The robot's rear axle is one long welded and bolted unit, and its frame is another weldment. Their widths never agree exactly, so we need a filler between each axle end and the frame, nominally 1 mm thick.

Seen from the side, with the axle's centre as datum: the axle end has a flange 160 mm across, and a 70 mm boss that passes through a slot in the frame plate. Four M12 bolts join the two at x ±58.5, z ±33.8 mm. The filler goes in from below when the axle already stands in its slots, with the bolts still out; the axle can't be moved sideways.

It stays clamped, and passes on a wheel load of about 2,400 N. It sees road water. Two per robot, 200 a year.

The bolts press on it, and the wheel load crosses it as friction: four M12 at 30 kN each, with a friction of 0.15, hold 18 kN against the 2,400 N. Plain S235 sheet is therefore enough, laser-cut and zinc-plated against the water. The outline is a 160 mm disc, the same as the flange, so the flange is backed out to its rim round each bolt.

A closed ring could not be fitted round a boss that is already in place. I therefore open the disc at the top with a slot 72 mm wide, 1 mm clear of the boss on each side, whose round end lies on the axle's centre. The shim is pushed straight up from below until its holes line up.

The four holes are 13.5 mm. They stay closed rather than slotted, so that once the bolts are in the shim can't work its way out. Nearly 6 mm of metal remains between each hole and the rim.

A 1 mm shim alone suits only a gap of 1 mm: it won't go into a smaller one, and leaves 1 mm open in a gap of 2 mm. I therefore have the same outline cut in 1 mm, 0.5 mm and 0.25 mm; the two thin ones are cold-rolled shim steel, since S235 isn't stocked so thin, and are zinc-plated too. The program draws the 1 mm shim; the others differ from it only in thickness. The fitter measures the gap on each side and makes up the thickest stack that still goes in; about 0.25 mm at most is left over, which the bolts draw shut. They press on every sheet alike, so a stack holds the same 18 kN.

The part in OpenSCAD (millimetres):

```openscad
// Axle shim, drawn flat about the axle's centre: x as in the side view, y is the height z, and the thickness runs along z.

$fn = 192;

SIDES = [-1, 1];
CLEAR_12 = 13.5;  // clearance hole for M12
AXLE_END_PCD = 135;
AXLE_END_PILOT = 70;
AXLE_SHIMS = [1, 0.5, 0.25];  // the thicknesses it is cut in, stacked to the measured gap
AXLE_END_BOLTS = [for (sx = SIDES, sz = SIDES) [sx * AXLE_END_PCD / 2 * cos(30), sz * AXLE_END_PCD / 4]];

module holes(diameter, places) {
    for (p = places)
        translate(p) circle(d = diameter);
}

module axle_shim(thickness) {
    linear_extrude(height = thickness)
        difference() {
            circle(d = 160);
            hull()
                for (y = [0, 100])
                    translate([0, y]) circle(d = AXLE_END_PILOT + 2);
            holes(CLEAR_12, AXLE_END_BOLTS);
        }
}

axle_shim(AXLE_SHIMS[0]);  // the other two differ only in thickness
```
